Fifty capped tubes are held down in our bench mixer by a foam pad under a level plate. That plate is your part. It slides on two posts, and for loading it is lifted by hand and swung about the left one.

Origin midway between the posts, x along their line.

- **Posts:** 21.8 mm across, at x = ±167.5. The right post's top has a 0.8 mm chamfer; the plate leaves it and must find it again when lowered.
- **Collars:** one on top of the plate round each post, 42 mm across with a 22 mm bore, which does the guiding. Each takes three M3 screws from below on a 35 mm circle, one of them towards the middle.
- **Pad:** 299 x 177 x 25 mm foam, bonded underneath. Its two right-hand corners are cut off, 7.5 mm along x and 32.5 mm across, to swing clear of the right post.
- **Knobs:** they turn beyond x = ±216, down to the level of the plate's top.

The foam pushes up with 50 N and must press evenly. Ethanol wiping; 1,000 a year.

Even pressure asks for stiffness, and lifting by hand asks for low weight. I use 6061 aluminium, 6 mm thick and 178 mm wide. With 50 N at mid-span it bends 50 x 335³ / (48 x 69,000 x 3,204) = 0.18 mm. At 3 mm it would bend eight times as much, and the middle tubes would be held less firmly.

The outline is laser-cut, 381 mm long. Its ends taper to 30 mm, which takes off about 0.1 kg and still leaves metal all round the collars.

The post holes and the screws' countersinks are milled in one set-up. The countersunk screws centre the collars, so these match the posts' spacing within their 0.2 mm of play. At 22.4 mm the post holes are wider than the collars' bores, so the guiding is left to the collars. From below each opens to a 27.2 mm countersink, which catches the chamfered right post from up to 3.5 mm aside.

The M3 screws are countersunk, because the inner ones lie at the pad's edge. The upper rim has a 0.8 mm chamfer for the hands, and the plate is anodised black. The lower rim, under which the fingers lift, would be sharp as the laser leaves it, so it is chamfered too. Its chamfer is 0.5 mm, which is all that the pad leaves free along the long sides.

The part in CadQuery (millimetres):

```python
"""Top plate."""

from math import cos, radians, sin
import cadquery as cq

CLEAR = {3: 3.4, 4: 4.5, 5: 5.5, 6: 6.6, 8: 9}  # clearance holes, ISO 273
MINI_M = 3
POST_X = 167.5
POSTS = [(-POST_X, 0), (POST_X, 0)]
PLATE_L = 381
PLATE_W = 178
PLATE_T = 6
PLATE_SIDE = 294
PLATE_TIP = 30
PLATE_R = 6
PLATE_EDGE = 0.8
PLATE_UNDER = 0.5  # chamfer of the lower rim, where the fingers lift; it ends at the pad
PLATE_HOLE = 22.4
PLATE_MOUTH = 27.2
COLLAR_PCD = 35
SINK_D = 6.8


def ring_of(diameter, count, start=0):
    """Evenly spaced places on a pitch circle."""
    angles = [radians(start + 360 * i / count) for i in range(count)]
    return [(diameter / 2 * cos(a), diameter / 2 * sin(a)) for a in angles]


COLLAR_SCREWS = ring_of(COLLAR_PCD, 3, 60)
PLATE_SCREWS = [(side * (POST_X + x), y) for side in (-1, 1) for x, y in COLLAR_SCREWS]


def plate_outline():
    quarter = [(PLATE_L / 2, PLATE_TIP / 2), (PLATE_SIDE / 2, PLATE_W / 2)]
    half = quarter + [(-x, y) for x, y in reversed(quarter)]
    return half + [(-x, -y) for x, y in half]


plate = (
    cq.Workplane("XY")
    .polyline(plate_outline())
    .close()
    .extrude(PLATE_T)
    .edges("|Z")
    .fillet(PLATE_R)
    .faces(">Z")
    .edges()
    .chamfer(PLATE_EDGE)
    .faces("<Z")
    .edges()
    .chamfer(PLATE_UNDER)
)
for places, d, sink in ((POSTS, PLATE_HOLE, PLATE_MOUTH), (PLATE_SCREWS, CLEAR[MINI_M], SINK_D)):
    plate = (
        plate.faces("<Z")
        .workplane(origin=(0, 0, 0))
        .pushPoints(places)
        .cskHole(d, sink, 90)
    )

result = plate
```
